- Turns the disc of a DN150 butterfly valve and carries its pressure load. It stays dry behind seals.
- Heights from the pipe axis:
  - Disc: square seat, 20.1 mm, tight from −29 to +29.
  - Bush: square seat, 20.2 mm, from +88 to +100; its top, at +157, is held down by a circlip for 25 mm shafts.
  - Body: 20 mm round bore from −87 to −117, where a 24 mm washer stops the stem rising.
  - O-rings: 2.5 mm cord at +140, in a square bore of 21 mm; 3 mm cord at −96, in the round bore.
  - Top: 17 mm square to ISO 5211 above the pad at +168, ending at +201.
- An M8 screw enters each end.
- Loads: 17.9 kN sideways from the disc, shared by both bearings; 90 Nm.
- Annual quantity: 5,000.

Bending decides the material. Half the load, 8.95 kN, acts at the middle of the lower bearing, 73 mm from the edge of the disc's seat. On a 20 mm square with 4 mm corners that is 653 Nm / 1,220 mm³, or about 540 MPa. Stainless 420, hardened to yield near 850 MPa, has the margin. Its modest corrosion resistance is acceptable in a dry place.

Drawn square bar already has the section that disc and bush need, so between the ends only two grooves are cut. The lower end is turned and ground to a 19.9 mm journal. The top is milled to 17 mm, where 90 Nm gives about 90 MPa in torsion.

The circlip's groove cuts only the square's corners, which measure 25 mm across. The upper O-ring lies in a groove 1.5 mm deep that follows the square. The lower groove has a 15.6 mm root, which squeezes its ring by 27%. The journal's end is chamfered to enter its bore, and both ends are tapped M8.

CAD program (OpenSCAD, mm):

```openscad
// Stem.

$fn = 96;

PLAY = 0.2;
WASHER_Z = -117;
// drawn square bar, h9
STEM_W = 20;
STEM_R = 4;
STEM_TOP = 201;
STEM_FOOT = WASHER_Z - PLAY;
JOURNAL_D = STEM_W - PLAY / 2;
JOURNAL_Z = -58;
// ISO 5211 square
DRIVE_W = 17;
DRIVE_D = 22;
DRIVE_Z = 166;
NICK_D = 20;
NICK_Z = 180;
CLIP_GROOVE = 23.9;
CLIP_W = 1.3;
TAP_D = 8;
TAP_DRILL = 6.8;
TAP_L = 17;
DRILL_L = 22;
JOURNAL_END = [
    [JOURNAL_D / 2 - 1, STEM_FOOT],
    [JOURNAL_D / 2, STEM_FOOT + 2.5],
    [JOURNAL_D / 2, JOURNAL_Z - 3],
    [JOURNAL_D / 2 + 3, JOURNAL_Z]
];
DRIVE_END = [
    [DRIVE_D / 2 + 2, DRIVE_Z],
    [DRIVE_D / 2, DRIVE_Z],
    [DRIVE_D / 2, STEM_TOP - 0.5],
    [DRIVE_D / 2 - 0.5, STEM_TOP]
];
BUSH_TOP = 157;
// the two O-ring grooves: root or depth, and width
JOURNAL_ROOT = 15.6;
JOURNAL_GLAND = 3.8;
SQUARE_GROOVE = 1.5;
STEM_GLAND = 3;
SQUARE_RING_Z = 140;
JOURNAL_RING_Z = -96;
STEM_GROOVES = [
    [JOURNAL_ROOT, JOURNAL_RING_Z - JOURNAL_GLAND / 2, JOURNAL_GLAND],
    [CLIP_GROOVE, BUSH_TOP, CLIP_W],
    [NICK_D, NICK_Z, CLIP_W]
];
EPS = 0.01;

module rounded_square(w, r) {
    offset(r = r) square(w - 2 * r, center = true);
}

module bar() {
    translate([0, 0, STEM_FOOT - EPS])
        linear_extrude(STEM_TOP - STEM_FOOT + 2 * EPS)
            rounded_square(STEM_W, STEM_R);
}

module turned() {
    rotate_extrude()
        polygon(concat([[0, STEM_FOOT]], JOURNAL_END, DRIVE_END, [[0, STEM_TOP]]));
}

// removes all around the 2D root, from z up
module cut_around(z, width) {
    translate([0, 0, z])
        linear_extrude(width)
            difference() {
                circle(r = STEM_W);
                children();
            }
}

// tapped hole, down from z = 0
module tap_hole() {
    translate([0, 0, -TAP_L]) cylinder(d = TAP_D, h = TAP_L + EPS);
    translate([0, 0, -DRILL_L]) cylinder(d = TAP_DRILL, h = DRILL_L);
}

module stem() {
    difference() {
        // turned ends and grooves
        intersection() {
            bar();
            turned();
        }
        for (g = STEM_GROOVES)
            cut_around(g[1], g[2]) circle(d = g[0]);

        // drive
        cut_around(DRIVE_Z, STEM_TOP - DRIVE_Z + EPS)
            square(DRIVE_W, center = true);

        // square ring
        cut_around(SQUARE_RING_Z - STEM_GLAND / 2, STEM_GLAND)
            rounded_square(STEM_W - 2 * SQUARE_GROOVE, STEM_R - SQUARE_GROOVE);

        translate([0, 0, STEM_TOP]) tap_hole();
        translate([0, 0, STEM_FOOT]) mirror([0, 0, 1]) tap_hole();
    }
}

stem();
```
